A tube is needed through the middle of a robot's elbow joint. It turns with the output, guards the cables and carries the output encoder's ring at the back. From the joint's output face:

- Output flange: bore Ø16, −8 to 19. The tube is glued in and must stop at a fixed depth.
- A seal lip for Ø17 runs on the tube between 31 and 36. It turns with the motor, up to 3,000 rpm.
- The motor shaft round the tube has a bore of Ø18.
- A thin ball bearing, bore Ø17, at 113.2 to 117.2, steadies the tube. It is slipped on from the back.
- Encoder ring: bore Ø16.42, 3 mm wide, its back face at 130.4. It must be adjustable by up to 1 mm forward, and is locked by an M2 set screw.

The cables need a clear hole of 12 mm. A rubber bush, pressed 5 mm deep into each end of the tube, keeps them off its rim and stands 0.8 mm a side inside its bore. The tube carries no joint torque. 100 a year.

Cables inside and a motor shaft outside leave little wall: Ø14 bore, Ø16.99 outside. Within the bushes, 14 − 2 × 0.8 = 12.4 mm stay clear for the cables. The seal lip rubs at 3,000 rpm × π × 17 mm = 2.7 m/s, which would soon groove aluminium. I start from seamless 42CrMo4 tube, turn the ends, harden, straighten and grind it.

The front 27 mm are Ø15.96, a glue fit in the flange. The step to Ø16.99 at 19 mm is the stop that fixes the depth. Seal and bearing share that one ground diameter, with 0.005 mm of play a side for the bearing.

At the back the tube drops to Ø16.4 through a short taper, so the bearing slides on without being forced. The encoder's ring sits on this end, 4 mm long, which gives its 3 mm width the 1 mm of travel. A flat 0.3 mm deep takes the set screw, so its mark can't stop the ring from sliding.

The model, in OpenSCAD:

```openscad
// Medium hollow shaft.

$fn = 96;
eps = 0.01;

FIT = 0.02;
BALL_GRIP = 0.005;
STANDOFF = 18;
PCB_T = 1.6;
READ_H = 4;
READ_GAP = 0.3;
ENCODER_T = 3;
ENCODER_SET = 1;
PRELOAD_H = 2;

ball = [25, 37, 7];
tube = [7, 8.5];
tube_ball = [17, 23, 4];
ring_w = 15;
cup_l = 34;
web = 8;
stator_l = 28;

// Heights along z from the output face.
gear_z = ring_w + cup_l;
pilot_z = ring_w + 4;
front_z = gear_z + 6 + PRELOAD_H;
motor_z = front_z + ball[2];
plate_z = motor_z + stator_l + 3;
back_z = plate_z + ball[2] + 1.5;
board_z = back_z + STANDOFF;
tube_end = board_z + PCB_T + READ_H + READ_GAP + ENCODER_T;

TUBE_FLAT = 0.3;
chamfer = 0.2;

encoder_bore = tube_ball[0] / 2 - 0.3;
ring_z = tube_end - ENCODER_T - ENCODER_SET;

// What the flat takes off the hollow shaft under the encoder's set screw.
module tube_flat() {
    x0 = -tube[1] - 1;
    x1 = TUBE_FLAT - encoder_bore;
    translate([x0, -4, ring_z])
        cube([x1 - x0, 8, tube_end - ring_z + eps]);
}

// The hollow shaft's ground outside: its seat in the flange, the track of seal and bearing with its lead-in, and the encoder's seat.
function tube_outside() =
    let (seat = tube[1] - 0.5 - FIT, track = tube[1] - BALL_GRIP, end = encoder_bore)
    [
        [seat - chamfer, -web],
        [seat, -web + chamfer],
        [seat, pilot_z],
        [track, pilot_z],
        [track, ring_z - 1],
        [end, ring_z],
        [end, tube_end - chamfer],
        [end - chamfer, tube_end]
    ];

difference() {
    rotate_extrude()
        polygon(concat(
            [[tube[0], -web + chamfer], [tube[0] + chamfer, -web]],
            tube_outside(),
            [[tube[0] + chamfer, tube_end], [tube[0], tube_end - chamfer]]
        ));
    tube_flat();
}
```
